- What it does: gives the attendant two grips at the top of a stair climber's sheet-steel column, to steer, tip and steady the machine.
- Column: a channel of 2 mm sheet, 144 mm wide outside. Its side walls end 8 mm below this part's axis, each with an open round notch of 11 mm radius, 3 mm deep. Between them a tongue of the front wall, 132 mm wide, runs on up to the axis and touches the tube. This part is laid into the notches from above and welded.
- Grips: bought rubber, for 22 mm tube, pushed on and glued. Each starts 80 mm from the column's middle, is 107 mm long and 102 mm deep inside.
- Force: up to 250 N on one grip, in any direction, at its outer end.
- Finish comes with the column, which is powder-coated after welding.
- Yearly need: 600.

A single straight tube across both walls needs one saw cut at each end and lines up both grips by itself. Two stubs would each have to be held square in a jig and would load the thin walls in bending.

The grips settle the 22 mm diameter, and their depth the length: 2 × (80 + 102) = 364 mm, so that each tube end bottoms in its grip. The wall is 2 mm, the same as the sheet, so both edges melt alike in the weld. With 250 N at the grip's outer end, 115 mm outside the wall, the tube sees 28.8 N m. On a section modulus of 577 mm³ that is 50 MPa, so mild steel S235 is ample.

The part in CadQuery (millimetres):

```python
"""Handlebar, along z from one end; the column's middle is at z = 182."""

import cadquery as cq

TUBE_D = 22
TUBE_WALL = 2
GRIP_Y = 80
GRIP_L = 107

length = 2 * (GRIP_Y + GRIP_L - 5)
diameter = TUBE_D
wall = TUBE_WALL

result = (
    cq.Workplane("XY")
    .circle(diameter / 2)
    .circle(diameter / 2 - wall)
    .extrude(length)
)
```
